In a three-jaw gripper this piece turns a piston's 9.5 mm stroke into 6 mm of travel at each jaw, pushing and pulling. Depths are from its top when raised.

- Jaws at 90°, 210° and 330°, each with a sloping T-slot 8.3 mm wide and 3 mm deep, behind 2.5 mm lips with a 4.3 mm gap. The slot's face passes radius 12.5 at depth 0 and runs outward going down, 32.3° from the axis. It ends at depth 12.7.
- Room: a cover 0.3 mm above; pockets 9.5 mm wide out to radius 18.5, floor at depth 17.5.
- Guide for its rod: 14 mm bore before a 0.03 mm coat, depths 13.7 to 29.5.
- Piston: 12 mm socket from depth 31 to 33.5, bearing on its floor, with a flat 5 mm off centre, toward 0°; M5 screw from below.
- Seals: an O-ring 14 × 2 round the rod at depths 23.9 to 26.5, and one 5 × 1.5 against the rod's end, round the screw.
- Air: 1,270 N upward, 1,150 N downward; a spring adds up to 218 N upward, most when lowered. One jaw may take it all.
- Yearly need: 600.

Rod and hooks are one piece, so no joint sits between the guide and the jaws. It is turned from 16MnCr5 bar and milled to three arms, then case-hardened and ground on the rod and both faces of each hook.

Each arm is 8 mm wide with a 3.8 mm web and ears 2.9 mm thick. With the wedge lowered, 3.7 mm of ramp is still engaged. If one jaw takes the whole pull, the hook sees (1,150 − 218) / sin 32.3° = 1,740 N, which is 124 MPa over 3.8 × 3.7 mm of web. The push is greater: (1,270 + 218) / sin 32.3° = 2,790 N, or 198 MPa of compression in the same web, about a third of what makes the steel's core yield.

The body is 7.5 mm high, so its underside stays 0.5 mm above the pocket floor. Chamfers of 0.7 mm round each hook's foot lead it into the jaw. A 13.4 mm neck under the arms lets the grinding wheel run out.

The rod is 13.94 mm. Its end has a short cone, then a flatted spigot that clocks the piston, and an M5 thread 12 mm deep.

CAD program (OpenSCAD, mm):

```openscad
// Wedge. z = 0 is its top and z points up, so depths are negative. BOSS_Z (the lower end of the
// rod's guide), WEDGE_TOP and ROD_END are heights above the gripper's mounting face, with the
// wedge raised.

$fn = 96;
eps = 0.01;

JAW_ANGLES = [90, 210, 330];
STROKE = 6;
TRAVEL = 9.5;  // of the piston
RAMP = atan2(STROKE, TRAVEL);
PLAY = 0.06;  // of the rod; the hard coat in its guide takes 0.03 of it
LEAD_IN = 0.3;
POINT = 0.18;  // length of a 140 degree drill's point, in diameters
CORE = 4.2;  // tap drill
PITCH = 0.8;
ROD_D = 14;
BOSS_Z = 25;
WEDGE_TOP = 54.5;
WEDGE_H = 7.5;
WEDGE_D = 32;
WEDGE_FILLET = 4;
HOOK_X = 12.5;
HOOK_W = 8;
HOOK_T = 3;
WEB_W = 3.8;
HOOK_PLAY = 0.1;
HOOK_GROOVE_W = 3;
HOOK_LEAD = 0.7;  // chamfer round each hook's foot, from the groove outward
HOOK_LEAD_X = 12;
RELIEF_D = 13.4;  // run-out for the grinding wheel
RELIEF_W = 1;
SPIGOT_D = 12;
SPIGOT_L = 2.5;
SPIGOT_FLAT = 5;
SPIGOT_CORNER_R = 2;
ROD_LEAD = 1.5;
ROD_M = 5;
ROD_THREAD = 12;
ROD_END = BOSS_Z - ROD_LEAD - SPIGOT_L;

rod = (ROD_D - PLAY) / 2;
spigot = (SPIGOT_D - PLAY) / 2;
tip = WEDGE_D / 2;
lead = BOSS_Z - WEDGE_TOP;
end = ROD_END - WEDGE_TOP;

// A blind thread is drilled three pitches deeper.
function drill_depth(thread) = thread + 3 * PITCH;

function drill_tip(thread) = drill_depth(thread) + POINT * CORE;

// The hook's outer face in the frame of a jaw along +x: x runs down the ramp, z out of it.
module on_ramp() {
    translate([HOOK_X, 0, 0])
        rotate([0, 90 - RAMP, 0])
            children();
}

// The room of a tapped blind hole, from z = 0 downward.
module blind_thread(m, thread) {
    deep = drill_depth(thread);
    rotate_extrude()
        polygon([
            [0, eps], [m / 2, eps], [m / 2, -thread], [CORE / 2, -thread],
            [CORE / 2, -deep], [0, -drill_tip(thread)]
        ]);
}

// The rod's spigot: a circle with one flat that clocks the piston.
module flatted_circle(play = 0) {
    offset(r = SPIGOT_CORNER_R)
        offset(delta = -SPIGOT_CORNER_R)
            difference() {
                circle(d = SPIGOT_D - play);
                translate([SPIGOT_FLAT - play / 2, -SPIGOT_D / 2])
                    square(SPIGOT_D);
            }
}

// The wedge's three arms from above.
module wedge_outline() {
    offset(r = -WEDGE_FILLET)
        offset(delta = WEDGE_FILLET)
            for (angle = JAW_ANGLES)
                rotate(angle)
                    translate([0, -HOOK_W / 2])
                        square([WEDGE_D, HOOK_W]);
}

module arms() {
    intersection() {
        translate([0, 0, -WEDGE_H - eps])
            linear_extrude(WEDGE_H + 2 * eps)
                wedge_outline();
        rotate_extrude()
            polygon([
                [0, 0], [0, -WEDGE_H], [tip - HOOK_LEAD, -WEDGE_H],
                [tip, HOOK_LEAD - WEDGE_H], [tip, 0]
            ]);
    }
}

// The room around one hook, for a jaw along +x.
module hook_cutter() {
    on_ramp() {
        translate([-2 * WEDGE_H, -HOOK_W, -HOOK_PLAY / 2])
            cube([4 * WEDGE_H, 2 * HOOK_W, WEDGE_H]);
        for (s = [1, -1])
            translate([0, s * (WEB_W + HOOK_W / 2) / 2, HOOK_PLAY / 2 - HOOK_T - HOOK_GROOVE_W / 2])
                cube([4 * WEDGE_H, HOOK_W / 2, HOOK_GROOVE_W], center = true);
    }
    for (s = [1, -1])
        translate([HOOK_LEAD_X, s * HOOK_W / 2, -WEDGE_H])
            rotate([0, 90, 0])
                cylinder(r = HOOK_LEAD, h = tip, $fn = 4);
}

module rod_body() {
    rotate_extrude()
        polygon([
            [0, -WEDGE_H], [RELIEF_D / 2, -WEDGE_H], [RELIEF_D / 2, -WEDGE_H - RELIEF_W],
            [rod, -WEDGE_H - RELIEF_W], [rod, lead], [spigot, lead - ROD_LEAD], [0, lead - ROD_LEAD]
        ]);
    translate([0, 0, end])
        intersection() {
            linear_extrude(SPIGOT_L + eps)
                flatted_circle(PLAY);
            cylinder(r1 = spigot - LEAD_IN, r2 = spigot - LEAD_IN + 2 * SPIGOT_L, h = 2 * SPIGOT_L);
        }
}

difference() {
    union() {
        difference() {
            arms();
            for (angle = JAW_ANGLES)
                rotate(angle)
                    hook_cutter();
        }
        rod_body();
    }
    translate([0, 0, end])
        rotate([180, 0, 0])
            blind_thread(ROD_M, ROD_THREAD);
}
```
